This shaft hangs a driven wheel leg from a field robot and turns it. Heights are from the leg's top plate, z = 0.

- Plate: 50.4 locating hole, six M10 threads on a 120 circle; a stop lug begins 77 from the axis.
- Two 32013 bearings: 65 bore, inner rings 23 wide, outer ends at z = 35 and 163. A spacer lies between; a self-locking KM13 nut (M65 x 2), which needs no groove in the shaft, clamps them from above.
- Seal lip: diameter 75, z = 23 to 33.
- Gearbox: 55 bore, 16 keyway, z = 182 to 262. A 55-bore sensor ring follows, up to z = 282.
- Cables 30 across pass through the middle, in a plastic lining 2 thick.

Loads: 8.1 kN upward; 450 N m of steering torque; fore-and-aft pull at the ground, 1,165 below the lower bearing's end, of 1.63 kN, or 2.08 kN braking. It works in mud. We need 80 a year.

Bending at the lower bearing governs, since the flange's root is rounded as said below. With 2 of play for threading, the cables and their lining need a 36 bore, which leaves a section of 65 / 36 with a modulus of 24,400 mm³. Braking gives 2,080 x 1,165 / 24,400 = 99 MPa.

The shoulder there may have a radius of only 1.5, the most the bearing clears, so the local stress is roughly double and reverses with each start and stop. I therefore turn the shaft from quenched and tempered 42CrMo4.

Its flange is 150 x 14, just inside the stop lug, with six 11 holes and a 50 spigot. It meets the 75 seal track in a radius of 3. Braking bends the 75 / 36 section there with 2,080 x 1,144 / 39,200 = 61 MPa, and a sharp corner, as left by a 0.4 tool nose, would raise that roughly four times, to about 240 MPa, more than at the lower bearing. The radius brings it down to about 140 MPa and stays clear of seal and screw heads. The shoulder at z = 35 takes the wheel's load. Both bearing seats are a sliding fit, with a relief of 64.4 between them, so the leg can be withdrawn. The seal track is hardened.

Above the M65 x 2 thread the shaft steps down to 55 at z = 182, which seats the gearbox. A 16 x 10 x 70 key carries 16.4 kN, or 76 MPa in the hub.

The model, in FreeCAD:

```python
"""Steering shaft."""

import math
import FreeCAD as App
import Part
from FreeCAD import Vector

X = Vector(1, 0, 0)
Z = Vector(0, 0, 1)
CLEAR = {3: 3.4, 4: 4.5, 5: 5.5, 6: 6.6, 8: 9, 10: 11, 12: 13.5, 16: 17.5}  # clearance holes
RAIL_TUBE = (60, 100, 4, 8)
SLIDING_FIT = 0.02
SEAT_RADIUS = 1.5  # at a bearing's shoulder: the most that its cone clears
ROOT_RADIUS = 3  # where the flange meets the seal's track: a sharp corner would be weaker than the bearing's shoulder
FRAME_Z = 1187
FRAME_TOP = FRAME_Z + RAIL_TUBE[1]
HEAD_Z = 1153
HEAD_CONES = (12, 140)  # backs of the cones, from the housing's foot
HEAD_SEAL = (75, 100, 10)
SEAT_BAR = (50, 30, 25)
WORM_Z = FRAME_TOP + SEAT_BAR[2]
SHAFT_Z, SHAFT_FLANGE_T, SHAFT_PCD, SHAFT_BORE, SHAFT_PILOT = 1130, 14, 120, 36, 5
SHAFT_SEAT = HEAD_Z + HEAD_CONES[0] - SHAFT_Z
SHAFT_THREAD = (HEAD_Z + HEAD_CONES[1] - SHAFT_Z - 3, WORM_Z - SHAFT_Z)  # M65 x 2
SHAFT_OUTSIDE = [(50, 0), (150, SHAFT_FLANGE_T), (HEAD_SEAL[0], SHAFT_SEAT), (65 - SLIDING_FIT, 62), (64.4, 136), (65 - SLIDING_FIT, SHAFT_THREAD[0]), (65, SHAFT_THREAD[1]), (55, 282)]
SHAFT_KEY, SHAFT_KEY_AT = (16, 10, 70, 6), 222  # DIN 6885: width, height, length, depth in the shaft; 51 MPa rated, 76 peak, in a steel hub


def ring(diameter, count, start=0):
    angles = [math.radians(start + 360 * k / count) for k in range(count)]
    return [Vector(diameter / 2 * math.cos(a), diameter / 2 * math.sin(a), 0) for a in angles]


def pierce(shape, diameter, reach, seats):
    """Holes that reach both ways from each seat."""
    return shape.cut([Part.makeCylinder(diameter / 2, 2 * reach, seat - Z * reach) for seat in seats])


def turn(points):
    """Revolves an outline of (radius, z) about z."""
    outline = [Vector(r, 0, z) for r, z in points]
    section = Part.Face(Part.makePolygon(outline + outline[:1]))
    return section.revolve(Vector(0, 0, 0), Z, 360)


def contour(start, steps, edge=1, bore=False):
    """(radius, z) along a turned face through (diameter, end) steps; every free corner has a lead-in, a chamfer or on a low step a ramp."""
    sign, points = -1 if bore else 1, []
    for k, (diameter, end) in enumerate(steps):
        for z, other, way in ((steps[k - 1][1] if k else start, k - 1, 1), (end, k + 1, -1)):
            rise = sign * (diameter - steps[other][0]) / 2 if 0 <= other < len(steps) else 2 * edge
            if rise > 1.2 * edge:
                points += [(diameter / 2 - sign * edge, z), (diameter / 2, z + way * edge)][::way]
            else:
                points.append((diameter / 2, z + way * 2 * edge * (rise > 0)))
    return points


def round_shoulder(shaft, diameter, z, radius=SEAT_RADIUS):
    """The radius between a seat or track and its shoulder."""
    edges = [e for e in shaft.Edges if isinstance(e.Curve, Part.Circle)
             and abs(2 * e.Curve.Radius - diameter) + abs(e.Curve.Center.z - z) < 0.01]
    return shaft.makeFillet(radius, edges)


def keyway(shape, key, seat):
    """A closed keyway along z whose floor lies on the seat."""
    r = key[0] / 2
    h = key[2] / 2 - r
    a, b, c, d = [seat + Vector(0, y, z) for y, z in ((-r, -h), (-r, h), (r, h), (r, -h))]
    slot = Part.Wire([
        Part.LineSegment(a, b).toShape(),
        Part.Arc(b, seat + Z * (h + r), c).toShape(),
        Part.LineSegment(c, d).toShape(),
        Part.Arc(d, seat - Z * (h + r), a).toShape(),
    ])
    return shape.cut(Part.Face(slot).extrude(X * key[1]))


def key_seat(key, diameter, z):
    """Where a key lies in a shaft along z: on its +x side."""
    return Vector(diameter / 2 - key[3], 0, z)


SHAFT_SEATS = ring(SHAFT_PCD, 6)


def make_steering_shaft():
    shaft = turn(contour(-SHAFT_PILOT, SHAFT_OUTSIDE) + contour(-SHAFT_PILOT, [(SHAFT_BORE, SHAFT_OUTSIDE[-1][1])], bore=True)[::-1])
    shaft = round_shoulder(shaft, SHAFT_OUTSIDE[3][0], SHAFT_SEAT)
    shaft = round_shoulder(shaft, SHAFT_OUTSIDE[2][0], SHAFT_FLANGE_T, ROOT_RADIUS)
    shaft = pierce(shaft, CLEAR[10], SHAFT_FLANGE_T, SHAFT_SEATS)
    return keyway(shaft, SHAFT_KEY, key_seat(SHAFT_KEY, SHAFT_OUTSIDE[-1][0], SHAFT_KEY_AT))


result = make_steering_shaft()
Part.show(result)
```
